Handle of a car's handbrake lever. Datum: lever pivot; X along the grip, Y up, Z right (mm).

- It pushes on from the front over a steel channel, 14 wide, 20.7 high at X 169 and 19 at its end, X 250, centred on Y 74.5. No rattle is allowed.
- Rear joint: a cover's edge at X 169, leaning 20°, lower side forward. A tongue of that cover, 2.3 thick, lies under the channel as far as X 197.
- Retention: an M5 cap screw under the channel at X 189, Z 1.5, fitted from below afterwards. Its head, 8.5 across and 5 high, spans Y 56.9 to 61.9.
- Button: 17.6 × 13 with 4.5 corners at its rear end, X 272, narrowing 0.75° a side toward the front; it slides 6 mm through the front end on the same axis.
- Hand: 400 N up and 200 N sideways at X 232, 300 N pull forward; at least 100 mm to hold.
- Dark grained surface, -30 to 80 °C.
- 300,000 a year.

I mould the grip in polypropylene, in an impact grade for the cold, with a 2.5 mm wall. Two mould halves form the sides, so both can be grained; slides form the inside, the front end and the screw's hole.

About 120 mm long, it tapers from roughly 37 × 31 mm at the joint to 30 × 27 mm at the button. A solid fit on the whole channel would depend on every tolerance. Instead six thin ribs touch it: one on each flange, two on the web and two on the flanges' edges. They are moulded 0.1 mm tight and crush as the grip goes on. The lower rib starts at X 198, just past the cover's tongue.

The screw's head stands in an 8.7 mm hole and acts as a pin. The floor is thicker there, so about 3.2 mm of wall bears on the head: 300 / (8.5 × 3.2) = 11 MPa, to be proved hot. The front wall leans 28° and is 3 mm thick along X, so 2.6 mm square to its faces. It guides the button with about 0.35 mm of play a side, and 0.45 mm when pressed, as the button narrows forward.

The part in CadQuery (millimetres):

```python
"""Grip."""

from math import cos, radians, sin, tan
import cadquery as cq

ARM_T = 3
PLAY = 0.1
WEB_Z = -4


def polar(r, angle, about=(0, 0)):
    return about[0] + r * cos(radians(angle)), about[1] + r * sin(radians(angle))


GRIP_Y, ARM_END = 74.5, 250
CHANNEL_Z = ARM_T - WEB_Z
CHANNEL_TIP, CHANNEL_TAPER = 9.5, 0.6  # half its height at the tip
GRIP_SCREW_AT = (189, 1.5)


def channel_half(x):
    return CHANNEL_TIP + (ARM_END - x) * tan(radians(CHANNEL_TAPER))


WALL = 2.5
NECK_X = 162.5
BAND_END = 169
NECK_SLANT = 20
NECK_HALF = 15.5
DRAFT = 0.5
TONGUE_END = 197
RIB_START, RIB_T, FLOOR_TOP = 177, 1.5, 60  # inside the grip
CRUSHED = 0.04  # how tight the ribs are drawn, as crushed on the channel; for the mould, take 0.1
CAP_D = 8.5
GRIP_SCREW = (GRIP_SCREW_AT[0], GRIP_Y - channel_half(GRIP_SCREW_AT[0]) - WALL, GRIP_SCREW_AT[1])
GRIP_ROWS = [(155, 53, 92, NECK_HALF), (200, 56.7, 91.3, 14.9), (250, 58.5, 90.3, 14.2), (305, 59.5, 89, 13.4)]  # x, belly, back, half width
GRIP_END, END_SLANT = 289.5, 28
CREASE, CROWN = 8.5, 0.4  # how far the crease lies under the grip's back, and how full the back is
BUTTON_X, BUTTON_END, BUTTON_H, BUTTON_W, BUTTON_R = 272, 301, 17.6, 13, 4.5
END_WALL = 3


def prism(corners):
    return cq.Workplane("XY").polyline(corners).close().extrude(50, both=True)


def plan(corners):
    """All that lies over or under corners (x, z)."""
    return cq.Workplane("XZ").polyline(corners).close().extrude(150, both=True)


def section(x, back, belly, deep_back, deep_belly, half, crown=1):
    """A section that stands across the grip at x: rounded at back and belly, half wide to each side. A crown under 1 leaves a crease."""
    a, b = back - deep_back, belly + deep_belly
    c, d = back + deep_back / 3, belly - deep_belly / 3
    return (
        cq.Workplane("YZ", origin=(x, 0, 0))
        .bezier([(a, half), (c, crown * half), (c, -crown * half), (a, -half)])
        .lineTo(b, -half)
        .bezier([(b, -half), (d, -half), (d, half), (b, half)])
        .close()
        .val()
    )


def slanted(x0, x1, slant0=NECK_SLANT, slant1=NECK_SLANT):
    """The corners between two slanted cuts across the grip's axis."""
    corners = (x0, slant0, 180), (x1, slant1, 180), (x1, slant1, -70), (x0, slant0, -70)
    return [(x + tan(radians(slant)) * drop, GRIP_Y - drop) for x, slant, drop in corners]


def between(*cuts, **slants):
    return prism(slanted(*cuts, **slants))


def grip_body(inset=0):
    return cq.Workplane(obj=cq.Solid.makeLoft([
        section(x, back - inset, belly + inset, CREASE - 0.5 * inset, 13 - inset, half - inset, CROWN)
        for x, belly, back, half in GRIP_ROWS
    ]))


def grip_outside():
    return (
        grip_body()
        .intersect(between(BAND_END, GRIP_END, slant1=END_SLANT))
        .faces(">X").edges().fillet(2.5)
    )


def drafted_ribs(start, points, height, width):
    return (
        cq.Workplane("YZ", origin=(start, 0, 0))
        .pushPoints(points)
        .rect(height, width)
        .extrude(BUTTON_END - RIB_START, taper=-DRAFT)
    )


def grip_ribs(crush):
    """One on each of the channel's flanges, one on each of their edges and two on the web. Their crests lead it in, and crush"""
    crest = [(RIB_START - 1, 1), (RIB_START + 4, -crush), (BUTTON_END, -crush)]
    high, wide = [(x, channel_half(x) + gap) for x, gap in crest], [(x, CHANNEL_Z + gap) for x, gap in crest]
    upright_ribs = (
        drafted_ribs(RIB_START, [(GRIP_Y + 12, GRIP_SCREW_AT[1])], 10, RIB_T)
        .union(drafted_ribs(TONGUE_END + 1, [(GRIP_Y - 12, GRIP_SCREW_AT[1])], 10, RIB_T))
        .cut(prism([(x, GRIP_Y - y) for x, y in high] + [(x, GRIP_Y + y) for x, y in high[::-1]]))
    )
    level_at = [(GRIP_Y + side * y, z) for y, z in ((3.2, -11), (7.4, 11)) for side in (1, -1)]
    level_ribs = (
        drafted_ribs(RIB_START, level_at, RIB_T, 10)
        .cut(plan([(x, -z) for x, z in wide] + wide[::-1]))
    )
    return upright_ribs, level_ribs


def button_hole():
    return (
        cq.Workplane("YZ", origin=(BUTTON_X, GRIP_Y, 0))
        .rect(BUTTON_H + 0.3, BUTTON_W + 0.3)
        .extrude(40)
        .edges("|X").fillet(BUTTON_R)
        .intersect(between(GRIP_END - END_WALL, GRIP_END, slant0=END_SLANT, slant1=END_SLANT))
    )


def grip_room(crush=CRUSHED):
    """The floor is thicker where the screw's head bears"""
    floor = (RIB_START + 3, FLOOR_TOP)
    upright_ribs, level_ribs = grip_ribs(crush)
    return (
        grip_body(WALL)
        .intersect(between(NECK_X, GRIP_END - END_WALL, slant1=END_SLANT))
        .cut(prism([(RIB_START, 50), (BUTTON_END, 50), polar(BUTTON_END - RIB_START, DRAFT, floor), floor]))
        .cut(upright_ribs)
        .cut(level_ribs)
        .union(button_hole())
    )


def screw_hole():
    """The grip screw's head stands in it, and pins the grip to the arm"""
    return cq.Workplane("XZ", origin=GRIP_SCREW).circle(CAP_D / 2 + PLAY).extrude(30)


result = grip_outside().cut(grip_room()).cut(screw_hole())
```
